This idler shaft drives the last stage of a robot's forearm roll. All positions run along it from the back of its rear bearing.

- Ball bearings 10 x 26 x 8 at 0 to 8 and 62 to 70; static rating 1.96 kN.
- A wheel with a 12 mm bore at 24 to 36, which brings in 27 N m at peak; key 4 x 4 x 10. It has 75 teeth of module 1, and its mesh lies a quarter turn round the shaft from the output gear's.
- The output gear: 102 teeth, module 1.25, 74.375 mm away, at 38 to 54. Beside it, at 54 to 60, a spring-loaded twin gear takes up backlash, with 30 N m about its own axis.

Wheel and rear bearing go on at the bench. The front bearing is already in a cover that closes blind over the shaft, so no press force may pass through its balls. It needs a 12 mm shoulder. The output gears enter from the front, with the twin's teeth 0.27 mm out of line. It runs in grease; 400 a year.

74.375 mm of centres leave 17 teeth, a ratio of 6. Their root diameter is only 18.1, so a separate pinion on a 12 mm seat would have about 3 mm of wall, less its keyway. The teeth are therefore cut on the shaft. They run from 36 to 61 and cover both output gears, and their rear face is the wheel's shoulder.

The wheel's seat is 12.03, for a press fit, with a keyseat from 24 to 34. At 27 N m the section that the keyseat leaves, taken as 9.5 round, sees 16 x 27,000 / (π x 9.5³) = 160 MPa in torsion. In the worse sense of rotation the tooth forces, with the twin's springs, also put 1.31 kN on the rear bearing and 2.09 kN on the front one. Over the 26 mm from the rear bearing's middle to the wheel's, that bends the section with 34 N m: 32 x 34,000 / (π x 9.5³) = 404 MPa. Together they make √(404² + 3 x 160²) = 490 MPa, under the core's yield of about 600. The bending also reverses at each turn. On the full 12 mm seat it is 32 x 34,000 / (π x 12³) = 200 MPa, which the keyseat's notch can treble to 600. The bare steel bears about 500 in that way, and its carburised skin raises this by at least half at such a notch, to 750.

The front bearing's 2.09 kN is 7% over its static rating, a safety of 0.94. That is a weak spot: 1 is usual for normal running, and down to 0.5 is allowed where some noise doesn't matter, as beside these gears.

The rear journal is 10, to be pressed into its ring. The front one is ground to 9.98 and slides in, and retaining compound stops creep. A 13 mm collar with a 0.5 chamfer leaves the 12 mm shoulder.

The rear bearing's shoulder is the end of the wheel's seat. A 0.5 chamfer there would leave 11.03, and the ring's own chamfer may reach 11.2, so that edge at 8 is broken by 0.1 at most. This leaves 11.8, which is 0.2 under the bearing tables' 12, but the ring's face can rest on it, and spur gears give it no thrust to bear. The wheel's bore has its own lead-in.

Chamfers 0.5 wide at 30° on the front tooth ends wedge the twin gear's 0.27 mm into line.

16MnCr5 is turned, keyseated, hobbed, chamfered, carburised, and ground on seats and flanks.

CAD program (FreeCAD, mm):

```python
"""J4 slow shaft."""

import math
import FreeCAD as App
import Part
from FreeCAD import Vector

Z = Vector(0, 0, 1)


def polar(radius, angle):
    return Vector(radius * math.cos(math.radians(angle)), radius * math.sin(math.radians(angle)), 0)


KEY = {12: (4, 2.5, 1.8)}  # DIN 6885: width, depth in shaft and in hub
LEAD_IN = 0.5
TIGHT = 0.03
BACKLASH = 0.04
BARREL_X = (108, 180)
GEAR_FLOOR = 126
J4_SLOW = (1.25, 17, 36, 61)  # module, count, start, end
B6000 = (10, 26, 8)  # bore, outside, width
FRONT_COLLAR, FRONT_JOURNAL = 13, B6000[0] - 0.02  # the shaft slides into its front bearing as the cover closes
IDLER_SPAN = BARREL_X[1] - GEAR_FLOOR + B6000[2]
IDLER_SEAT = 12
SEAT_BREAK = 0.1  # at most, on the wheel seat's rear edge, which is the rear bearing's shoulder
TOOTH_LEAD_IN = (0.5, 30)  # width and angle of the chamfers on the front tooth ends, which wedge the twin gear's teeth into line


def contour(steps):
    """The (r, z) line along steps (d, from, to) or (d, from, to, lead-in), with a lead-in on every edge that stands out."""
    line = []
    for k, (d, start, end, *edge) in enumerate(steps):
        lead = edge[0] if edge else LEAD_IN
        broken = [not 0 <= n < len(steps) or d - steps[n][0] > 4 * LEAD_IN for n in (k - 1, k + 1)]
        line += [(d / 2 - lead, start), (d / 2, start + lead)] if broken[0] else [(d / 2, start)]
        line += [(d / 2, end - lead), (d / 2 - lead, end)] if broken[1] else [(d / 2, end)]
    return line


def turned(outside):
    """A stepped round, with its seam on -x, where a tooth gap lies."""
    corners = [(0, outside[0][1])] + contour(outside) + [(0, outside[-1][2])]
    points = [Vector(-r, 0, z) for r, z in corners]
    return Part.Face(Part.makePolygon(points + points[:1])).revolve(Vector(0, 0, 0), Z, 360)


def tip_d(module, count):
    return module * (count + 2)


def tooth_gap(module, count):
    """(radius, half angle) at three points up a gap's flank: a 20 degree involute with half of the pair's backlash."""
    pitch_r = module * count / 2
    base_r = pitch_r * math.cos(math.radians(20))
    involute = lambda r: math.tan(math.acos(base_r / r)) - math.acos(base_r / r)
    half = (math.pi * module + BACKLASH) / 4 / pitch_r - involute(pitch_r)
    return [(r, math.degrees(half + involute(r))) for r in (max(base_r, pitch_r - 1.25 * module), pitch_r, pitch_r + 1.25 * module)]


def gap_face(module, count):
    """The gap between two spur teeth, on +x."""
    flank, root_r = tooth_gap(module, count), module * (count / 2 - 1.25)
    left, right = ([polar(r, way * angle) for r, angle in flank] for way in (1, -1))
    floor = [polar(root_r, way * flank[0][1]) for way in (1, -1)]
    return Part.Face(Part.Wire([
        Part.Arc(*left).toShape(),
        Part.LineSegment(left[2], right[2]).toShape(),
        Part.Arc(*right[::-1]).toShape(),
        Part.LineSegment(right[0], floor[1]).toShape(),
        Part.LineSegment(floor[1], floor[0]).toShape(),
        Part.LineSegment(floor[0], left[0]).toShape(),
    ]))


def cut_gaps(shape, gap, count):
    """Cuts a gap on +x all round; a tooth is left on +x."""
    for k in range(count):
        shape = shape.cut(gap.rotated(Vector(0, 0, 0), Z, (k + 0.5) * 360 / count))
    return shape


def toothed(shape, teeth):
    """Cuts spur teeth; one stands on +x."""
    module, count, start, end = teeth
    gap = gap_face(module, count).extrude(Z * (end - start))
    return cut_gaps(shape, gap.translated(Z * start), count)


def pointed(shape, teeth):
    """Chamfers the flanks at the teeth's far end."""
    module, count, start, end = teeth
    width, angle = TOOTH_LEAD_IN
    length = width / math.tan(math.radians(angle))
    face = gap_face(module, count)
    wide = face.makeOffset2D(width, 2).Faces[0]
    gap = Part.makeLoft([face.OuterWire.translated(Z * (end - length)), wide.OuterWire.translated(Z * end)], True, True)
    return cut_gaps(shape, gap, count)


def key(d, start, end):
    """A round-ended key on a shaft's +x side."""
    width, depth, proud = KEY[d]
    x, r = d / 2 - depth, width / 2
    low, high = start + r, end - r
    slot = Part.Wire([
        Part.LineSegment(Vector(x, r, low), Vector(x, r, high)).toShape(),
        Part.Arc(Vector(x, r, high), Vector(x, 0, end), Vector(x, -r, high)).toShape(),
        Part.LineSegment(Vector(x, -r, high), Vector(x, -r, low)).toShape(),
        Part.Arc(Vector(x, -r, low), Vector(x, 0, start), Vector(x, r, low)).toShape(),
    ])
    return Part.Face(slot).extrude(Vector(round(depth + proud), 0, 0))


def idler_shape(teeth):
    module, count, start, end = teeth
    journal, _, width = B6000
    return [
        (journal, 0, width),
        (IDLER_SEAT + TIGHT, width, start, SEAT_BREAK),
        (tip_d(module, count), start, end),
        (FRONT_COLLAR, end, IDLER_SPAN),
        (FRONT_JOURNAL, IDLER_SPAN, IDLER_SPAN + width),
    ]


def idler_key(teeth):
    return IDLER_SEAT, teeth[2] - 12, teeth[2] - 2


def idler(teeth):
    shaft = toothed(turned(idler_shape(teeth)), teeth)
    return shaft.cut(key(*idler_key(teeth)))


result = pointed(idler(J4_SLOW), J4_SLOW)
Part.show(result)
```
